This is the beam of a drone's front arm, between its folding joint and its motor housing. Distances are in mm along the arm from the joint's face.

- Joint: bore 25.2, from a floor at 3 to a mouth at 38. The beam is bonded into it. A 3 mm pin enters from one side at 11.
- Motor housing: clamp bore 25.2, from a mouth at 274 to a floor at 312. Two 3 mm pins enter level, from both sides, at 304.
- The pins set the beam's length and the motor's angle, so its ends must touch neither floor.
- Motor axis at 356; thrust 70 N upward at peak.
- Leads run inside, in loose coils about 19 across.
- Low mass matters, and so does a cheap spare: crashes break arms.
- 400 a year; rain and sun.

Both bores call for a 25 mm tube, which leaves wall and material open. I take 7075 with a 1 mm wall, sawn from stock, drilled, conversion-coated inside and out, and painted. The paint stops at both mouths: it would weaken the joint's bond and could fill the clamp's 0.2 mm of play. A carbon tube would be lighter, but this one costs less as a spare.

The worst section is at the joint's mouth: 70 N x 318 mm = 22 N m, over 435 mm³, is 51 MPa. The motor then rises less than 2 mm from the tube's own bending. A thicker wall isn't needed for strength, and 2 mm would nearly double the 65 g. The 23 mm bore passes the coiled leads.

The tube is 308.4 mm long and stops 0.5 mm short of each floor. The saw cut therefore needs no precision, because the pin holes place everything. One 3.1 mm hole lies 7.5 mm from the joint's end, and two 3.2 mm holes lie 7.5 mm from the other. All are on the sides, where bending from thrust is least.

CAD program (build123d, mm):

```python
"""Front tube, along z from its joint end, which lies 3.5 mm from the joint's face; y is level."""

import math
from build123d import *

ROTOR_X = 411
SWEEP = 39                                  # of each arm, from the cross axis
FOLD_AT = 85
HALF_W = 68
TUBE_D = 25
TUBE_WALL = 1
END_GAP = 0.5                               # at each sawn end, so that the cross pins alone place the tube
LIP = 3
KEY_HOLE = 3.1
POD_KEY_HOLE = 3.2
TUBE_KEY = (11, 10)
POD_KEY = (-52, 4)
ANTENNA_AT = 135
TUBE_STOP = -44


def cos(degrees):
    return math.cos(math.radians(degrees))


UP = (Align.CENTER, Align.CENTER, Align.MIN)
ARM_L = (ROTOR_X - HALF_W) / cos(SWEEP)
TUBE_START = LIP + END_GAP                  # from the joint face
TUBE_L = ARM_L + TUBE_STOP - END_GAP - FOLD_AT - TUBE_START
ANTENNA_ON_TUBE, POD_KEY_ON_TUBE = (ARM_L + along - FOLD_AT - TUBE_START for along in (-ANTENNA_AT, POD_KEY[0]))
FRONT_TUBE_HOLES = [(TUBE_KEY[0] - TUBE_START, 270, KEY_HOLE), *[(POD_KEY_ON_TUBE, a, POD_KEY_HOLE) for a in (90, 270)]]
diameter = TUBE_D
length = TUBE_L
holes = FRONT_TUBE_HOLES
wall = TUBE_WALL

with BuildPart() as part:
    Cylinder(diameter / 2, length, align=UP, rotation=(0, 0, 45))
    Hole(diameter / 2 - wall)
    for z, direction, size in holes:
        with Locations(Pos(0, 0, z) * Rot(0, 0, direction) * Rot(0, 90, 0)):
            Cylinder(size / 2, diameter, align=UP, mode=Mode.SUBTRACT)

result = part.part
```
